The black face between a robot's rear panel and its deck carries the controls. Sizes are from the axle's middle and the floor.

- Panel: at deck height (55 mm) its inner face is an arc of 656.5 mm radius, 459.5 mm behind the axle at its middle, with 101.5 mm corners. It leans in 3°. Its opening reaches 293 mm to each side and ends 157 mm up, but at 126 mm over the middle 160 mm. Panel ribs reaching down to 156 mm can back the upper edge.
- Deck: M5 threads 423 mm behind and 130 mm to each side, and 390 mm behind and 229 mm to each side.
- Seen from behind: stop button (22 mm hole, head 38 mm across, 20 mm tall) 193 mm right, key switch (16 mm hole) 254 mm right, both 112 mm up; display body 84 × 54 mm with a bezel of 94 × 64 mm, 189 mm left, 110 mm up.
- The bumper stands 7 mm outside the panel's foot; the button must stay inside it.
- It must survive blows. 2,000 a year.

A curved skin with three control seats is a moulding at this volume. PC-ABS takes blows better than plain ABS. The wall is 3 mm.

The outer face follows the panel's inside with 0.2 mm between them. It goes 5 mm beyond the opening's upper edge, so no gap shows and the panel's ribs can back it when someone hits the stop button. The middle is cut away above 131 mm, where the panel comes down.

The stop button sits in a pocket 13 mm deep, which keeps its 20 mm height about 7 mm inside the bumper's face. The key switch and display have flat seats 2 and 7 mm deep, because nuts and bezel need a flat face on a curved skin.

All openings run straight fore and aft, the way the mould opens. So do the four feet, whose screw slots are open at their inner ends. The mould forms them without side cores, and the fascia slides in under its screws.

The model, in build123d:

```python
"""Rear fascia. The origin is on the floor under the axle's middle; x runs to the rear, y to the right as seen from behind."""

from functools import cache
from math import asin, atan2, cos, degrees, radians, sin, sqrt, tan
from build123d import *

FRONT = 1
REAR = -1
BOTH = (1, -1)
HALF_L, HALF_W, END_R, CORNER_R = 463, 325, 660, 105
END_X = HALF_L - END_R
CORNER_Y = HALF_W - CORNER_R
CORNER_X = END_X + sqrt((END_R - CORNER_R) ** 2 - CORNER_Y**2)
BASE_Z = 20
DECK_Z = 55
WALL, DRAFT, GAP = 3.5, 2, 0.5
SHOULDER_Z = 186
SHOULDER_INSET = 7
WINDOW_Z = 157
DROP_Z = 126
DROP_Y = 80
TONGUE_X = 446
EYE_W, EYE_H, EYE_Z = 44, 20, 95
SKIN, FASCIA_INSET, FASCIA_LAP, FASCIA_END = 3, WALL + 0.2, 5, 57
FASCIA_FIX, FOOT_W, FOOT_DRAFT = [(423, 130), (390, 229)], 20, 0.6
STOP_ANGLE, STOP_Z, STOP_DEPTH, STOP_HOLE = 17.5, 112, 13, 22.5
BUTTON_ANGLES, BUTTON_Z, BUTTON_DEPTH, BUTTON_HOLE = (-19, -16), 117, 2, 16.4
RELEASE_ANGLE = 23  # the key switch
DISPLAY_ANGLE, DISPLAY_Z, DISPLAY_DEPTH, DISPLAY_W, DISPLAY_H = -17, 110, 7, 84, 54
LENS_Y = 240
LENS_Z = 76


def slope(angle):
    return tan(radians(angle))


def polar(r, angle, centre=(0, 0)):
    return centre[0] + r * cos(radians(angle)), centre[1] + r * sin(radians(angle))


def both_sides(points):
    return [(x, side * y) for side in BOTH for x, y in points]


PANEL_LEAN = degrees(atan2(SHOULDER_INSET, SHOULDER_Z - DECK_Z))
CUT, KEEP, FAR = Mode.SUBTRACT, Mode.INTERSECT, 600


def slab(x0, x1, y0, y1, z0, z1, mode=Mode.ADD):
    """A block between these faces."""
    with Locations(((x0 + x1) / 2, (y0 + y1) / 2, (z0 + z1) / 2)):
        Box(abs(x1 - x0), abs(y1 - y0), abs(z1 - z0), mode=mode)


def rounds(d, z0, z1, points=((0, 0),), plane=Plane.XY, mode=Mode.ADD):
    """Cylinders square to the plane, one at each point."""
    with Locations(plane.offset((z0 + z1) / 2)), Locations(*points):
        Cylinder(d / 2, abs(z1 - z0), mode=mode)


def holes(d, z0, z1, points=((0, 0),), plane=Plane.XY):
    rounds(d, z0, z1, points, plane, CUT)


def outline(corners, radius=0):
    """A face through the corners, all rounded by radius."""
    face = Face(Wire.make_polygon([(*c, 0) for c in corners]))
    face = face if face.normal_at().Z > 0 else Face(Wire.make_polygon([(*c, 0) for c in corners[::-1]]))
    return face.fillet_2d(radius, face.vertices()) if radius else face


def oblong(x0, x1, y0, y1, radius=0):
    return outline([(x0, y0), (x1, y0), (x1, y1), (x0, y1)], radius)


def centred(length, width, radius=0):
    return oblong(-length / 2, length / 2, -width / 2, width / 2, radius)


def prism(face, z0, z1, plane=Plane.XY, taper=0, mode=Mode.ADD):
    """The face extruded from z0 to z1 over the plane, narrowing by taper."""
    extrude(plane.offset(z0) * face, z1 - z0, taper=taper, mode=mode)


def turned(section, points=((0, 0),), plane=Plane.XY, mode=Mode.ADD):
    """The section (r, z) revolved about the plane's normal at each point."""
    solid = Solid.revolve(Plane.XZ * (section if isinstance(section, Face) else outline(section)), 360, Axis.Z)
    add([plane * Pos(*p) * solid for p in points], mode=mode)


def bosses(d, z0, z1, points=((0, 0),), draft=DRAFT, plane=Plane.XY, mode=Mode.ADD):
    """Drafted bosses that rise from z0 and are d across at z1."""
    turned([(0, z0), (d / 2 + abs(z1 - z0) * slope(draft), z0), (d / 2, z1), (0, z1)], points, plane, mode)


@cache
def plan(inset=0, half_l=HALF_L, half_w=HALF_W, corner=CORNER_R, end_r=None):
    """The outline seen from above, drawn in by inset."""
    end_r = end_r or half_l - END_X
    end_x, corner_y = half_l - end_r, half_w - corner
    angle = degrees(asin(corner_y / (end_r - corner)))
    side = (polar(end_r - corner, angle, (end_x, 0))[0], half_w - inset)
    blend = polar(end_r - inset, angle, (end_x, 0))
    with BuildSketch() as sketch:
        with BuildLine():
            for k in BOTH:
                Line((-k * side[0], -k * side[1]), (k * side[0], -k * side[1]))
                RadiusArc((k * side[0], -k * side[1]), (k * blend[0], -k * blend[1]), inset - corner)
                RadiusArc((k * blend[0], -k * blend[1]), (k * blend[0], k * blend[1]), inset - end_r)
                RadiusArc((k * blend[0], k * blend[1]), (k * side[0], k * side[1]), inset - corner)
        make_face()
    return sketch.face()


def lean(z):
    """How far the panels have leaned in at this height."""
    return SHOULDER_INSET * (z - DECK_Z) / (SHOULDER_Z - DECK_Z)


def seat(angle, z, depth):
    """The flat floor of a pocket in a fascia, facing out."""
    x, y = polar(END_R - FASCIA_INSET - lean(z) - depth, angle, (END_X, 0))
    return Plane(origin=(x, y, z), x_dir=(*polar(1, angle + 90), 0), z_dir=(*polar(1, angle), 0))


STOP_SEAT = seat(STOP_ANGLE, STOP_Z, STOP_DEPTH)
BUTTON_SEATS = {FRONT: [seat(angle, BUTTON_Z, BUTTON_DEPTH) for angle in BUTTON_ANGLES], REAR: [seat(RELEASE_ANGLE, STOP_Z, BUTTON_DEPTH)]}
DISPLAY_SEAT = seat(DISPLAY_ANGLE, DISPLAY_Z, DISPLAY_DEPTH)


@cache
def fascia_body(end, wall):
    """The body behind a fascia's outer face, or wall behind it, with the pockets of its controls."""
    with BuildPart() as body:
        prism(plan(FASCIA_INSET + wall + lean(0)), 0, FAR / 2, taper=PANEL_LEAN)
        bosses(50 + 1.2 * wall, STOP_DEPTH + 5, -wall, draft=28, plane=STOP_SEAT, mode=CUT)
        for place in BUTTON_SEATS[end]:
            bosses(23 + 0.8 * wall, BUTTON_DEPTH + 1, -wall, draft=40, plane=place, mode=CUT)
        if end == REAR:
            prism(centred(DISPLAY_W + 14 + wall, DISPLAY_H + 14 + wall, 6), -wall, DISPLAY_DEPTH + 4, DISPLAY_SEAT, taper=-30, mode=CUT)
    return body.part


def fascia_span():
    """The fascia ends square to its face, behind the panel's corners."""
    half = [(CORNER_X, CORNER_Y), polar(2 * CORNER_R, FASCIA_END, (CORNER_X, CORNER_Y)), (FAR, FAR)]
    return outline(half + [(x, -y) for x, y in half[::-1]])


def fascia(end):
    with BuildPart() as shell:
        add(fascia_body(end, 0))
        add(fascia_body(end, SKIN), mode=CUT)
        prism(fascia_span(), DECK_Z, WINDOW_Z + FASCIA_LAP, mode=KEEP)
        prism(oblong(FASCIA_LAP - DROP_Y, DROP_Y - FASCIA_LAP, DROP_Z + FASCIA_LAP, FAR, 6), CORNER_X, FAR, Plane.YZ, mode=CUT)
        for x, y in both_sides(FASCIA_FIX):
            with BuildPart():
                prism(oblong(y - FOOT_W / 2, y + FOOT_W / 2, DECK_Z, DECK_Z + SKIN + 28 * slope(FOOT_DRAFT)), x + 33, x - 7, Plane.YZ, FOOT_DRAFT)
                prism(plan(FASCIA_INSET + SKIN / 2), BASE_Z, LENS_Z, mode=KEEP)
            prism(oblong(x - 20, x + 3, y - 2.75, y + 2.75, 2.5), DECK_Z, DECK_Z + SKIN, mode=CUT)
        holes(STOP_HOLE, CORNER_X, FAR, [(STOP_SEAT.offset(-SKIN / 2).origin.Y, STOP_Z)], Plane.YZ)
        holes(BUTTON_HOLE, CORNER_X, FAR, [(place.offset(-SKIN / 2).origin.Y, place.origin.Z) for place in BUTTON_SEATS[end]], Plane.YZ)
        if end == FRONT:
            for side in BOTH:
                slab(CORNER_X, FAR, side * (LENS_Y - GAP), side * FAR, 0, LENS_Z, CUT)
            prism(Pos(0, EYE_Z) * centred(EYE_W, EYE_H, 5), TONGUE_X, HALF_L, Plane.YZ, mode=CUT)
        else:
            prism(Pos(DISPLAY_SEAT.offset(-SKIN / 2).origin.Y, DISPLAY_Z) * centred(DISPLAY_W * cos(radians(DISPLAY_ANGLE)) + 1.2, DISPLAY_H + 0.4, 1), CORNER_X, FAR, Plane.YZ, mode=CUT)
    return shell.part


@cache
def make_rear_fascia():
    return fascia(REAR)


result = make_rear_fascia()
```
